- Last gear in the drive to a pipette's figure counter. It normally turns the counter's axle through a dog clutch; lifted 1.8 mm for calibration, it must run free yet stay in mesh.
- Turns and slides on a 3 mm steel axle. Heights are from its underside in the working position.
- Clutch, fast on that axle: ten dogs, 6.4 mm across the tips and 4.8 mm across the roots, reaching up to 1 mm.
- Driving gear, 7 mm away and fixed in height: 16 teeth, module 0.5, 20°, 8.9 mm over the tips, from 3.8 to 5.5 mm. Below it the same part is 5.2 mm across.
- A fork lifts the gear from below. Its two prongs are 1 mm wide, centred 3.85 mm to each side of the axis.
- A spring 4.2 mm across presses on top, at 5.5 mm, with 0.7 N; lifted, with 1.4 N.
- Must survive steaming at 121 °C for 20 minutes.
- Yearly need: 10,000.

A gear that slides out of its clutch but not out of mesh needs long teeth and a wide foot.

Twelve teeth of module 0.5 fit the 7 mm centres with the 16-tooth driver. They run for 3.7 mm: the driver's 1.7 mm, the 1.8 mm lift and a little over.

The dogs' recess is 1 mm deep and 6.64 mm across, with 0.12 mm of radial clearance. The gear's root is only 4.75 mm across, so the recess would break out between the teeth. A skirt 8 mm across closes it with a wall of 0.68 mm. The skirt also gives each fork prong 0.65 mm to lift on. Lifting from both sides keeps the gear from jamming on the axle. At 1.8 mm high, the raised skirt still passes 0.2 mm under the driver.

The bore is 3.12 mm, free to slide on the 3 mm axle. PVDF slides well on steel and bears steam. The gear is injection moulded, with the teeth in one half of the mould and the recess in the other.

The part in FreeCAD (millimetres):

```python
"""Clutch gear."""

import FreeCAD as App
import Part
from FreeCAD import Vector
from math import acos, cos, degrees, pi, radians, sin, tan

MODULE = 0.5
DRIVE_TEETH = 30
CLUTCH_TEETH = 12
WHEEL_TEETH = 20
PINION_TEETH = 8
COUNTER = Vector(12.5, 0, 0)
DRIVE_CENTRES, CARRY_CENTRES = MODULE * (DRIVE_TEETH + PINION_TEETH) / 2, MODULE * (WHEEL_TEETH + PINION_TEETH) / 2
DRIVE_ANGLE = degrees(acos((COUNTER.x ** 2 + DRIVE_CENTRES ** 2 - CARRY_CENTRES ** 2) / (2 * COUNTER.x * DRIVE_CENTRES)))


def polar(r, angle):
    return Vector(r * cos(radians(angle)), r * sin(radians(angle)), 0)


PINIONS = polar(DRIVE_CENTRES, DRIVE_ANGLE)
PINION_ANGLE = degrees((PINIONS - COUNTER).getAngle(COUNTER))
GEAR_H = 5.5
GEAR_SKIRT = (8, 1.8)
DOGS = 10
DOG_R = 3.2
DOG_DEPTH = 0.8
DOG_GRIP = 1
AXLE_STEPS = [(2, 8), (2.5, 28.3), (3, 40.8), (4.8, 41.8)]  # diameter, up to


def gear(teeth, addendum=1.0, gap_at=0, thin=0.07):
    """A 20 degree involute outline with a gap at that angle; thin: backlash."""
    pitch = MODULE * teeth / 2
    base, root, tip = pitch * cos(radians(20)), pitch - 1.25 * MODULE, pitch + addendum * MODULE
    involute = lambda r: tan(acos(base / r)) - acos(base / r)
    half = lambda r: degrees((pi / 2 * MODULE - thin) / (2 * pitch) + involute(pitch) - involute(max(r, base)))
    radii = (root, base, (base + tip) / 2, tip)
    outline = []
    for k in range(teeth):
        middle = gap_at + (k + 0.5) * 360 / teeth
        flank = [polar(r, middle - half(r)) for r in radii]
        other = [polar(r, middle + half(r)) for r in radii]
        gap = polar(root, middle + 180 / teeth)
        following = polar(root, middle + 360 / teeth - half(root))
        outline += [
            Part.LineSegment(flank[0], flank[1]),
            Part.Arc(flank[1], flank[2], flank[3]),
            Part.LineSegment(flank[3], other[3]),
            Part.Arc(other[3], other[2], other[1]),
            Part.LineSegment(other[1], other[0]),
            Part.Arc(other[0], gap, following),
        ]
    return Part.Face(Part.Wire([curve.toShape() for curve in outline]))


def serration(teeth, tip, depth, land):
    """Straight-flanked teeth with a gap on +x; land: the share of a pitch that is flat at tip and root."""
    tooth = [(tip - depth, -land), (tip - depth, land), (tip, 1 - land), (tip, 1 + land)]
    points = [polar(r, (2 * k + at) * 180 / teeth) for k in range(teeth) for r, at in tooth]
    return Part.Face(Part.makePolygon(points + points[:1]))


p = gear(CLUTCH_TEETH, 0.9, gap_at=PINION_ANGLE).extrude(Vector(0, 0, GEAR_H))
p = p.fuse(Part.makeCylinder(GEAR_SKIRT[0] / 2, GEAR_SKIRT[1])).removeSplitter()
p = p.cut(serration(DOGS, DOG_R + 0.12, DOG_DEPTH, 0.3).extrude(Vector(0, 0, DOG_GRIP)))
p = p.cut(Part.makeCylinder((AXLE_STEPS[2][0] + 0.12) / 2, GEAR_H + 2, Vector(0, 0, -1)))

result = p.removeSplitter()
Part.show(result)
```
